Each electric ram of our excavator model turns a steel M3 × 0.5 screw at 500 rpm, and a nut on it drives the rod. Design that nut; we need 70 a year.

It travels inside an anodised barrel with a 5.6 mm bore. The rod is a tube, 4.4 mm outside and 3.2 inside. It is fixed to the nut's front end, concentric with the screw, which runs on into the tube. At full stroke the nut meets the gland, a ring 4.5 mm inside and 5.5 outside. At the other end it meets a thrust bearing's flat face. The rod is kept from turning elsewhere. Working force is 56 N, the controller's limit 100 N, and a stalled motor can reach 216 N, in push and pull. The nut may take up to 6 mm of the ram's length. Grease is applied once, at assembly.

A greased thread rubbing on steel asks for phosphor bronze, turned complete from bar.

The thread is 3 mm long, six turns. Each turn bears on about 2.3 mm², so 100 N gives 7 MPa, which bronze carries while sliding.

The front end has a counterbore 4.5 mm wide and 2.5 mm deep, into which the rod is bonded. The joint's area is π × 4.4 × 2.5 = 35 mm², so even 216 N loads the adhesive with only 6 MPa. The counterbore also centres the tube on the screw.

The outside is 5.4 mm, 0.1 mm clear of the barrel all round, so the nut guides the rod's inner end. Its front rim overlaps the gland's ring and stops the stroke there, metal on metal, without loading the bond. Total length is 5.5 mm. A 0.2 mm chamfer at the rear keeps the edge from scraping the anodised bore.

CAD program (build123d, mm):

```python
"""Rod nut."""

from build123d import *

NUT_D = 5.4
NUT_L = 5.5
NUT_THREAD = 3
GLAND_BORE = 4.5


def outline(points):
    """A flat shape through (x, y) corners; a third number rounds that corner."""
    with BuildSketch() as shape:
        Polygon(*[p[:2] for p in points], align=None)
        for x, y, *radius in points:
            if radius:
                fillet(shape.vertices().sort_by_distance((x, y, 0))[0], radius[0])
    return shape.sketch


def turned_part(profile):
    """A solid of revolution about z from (radius, z) corners."""
    with BuildPart() as part:
        revolve(Plane.XZ * outline(profile), Axis.Z)
    return part.part


r = NUT_D / 2

result = turned_part([(1.5, 0), (r - 0.2, 0), (r, 0.2), (r, NUT_L), (GLAND_BORE / 2, NUT_L), (GLAND_BORE / 2, NUT_THREAD), (1.5, NUT_THREAD)])
```
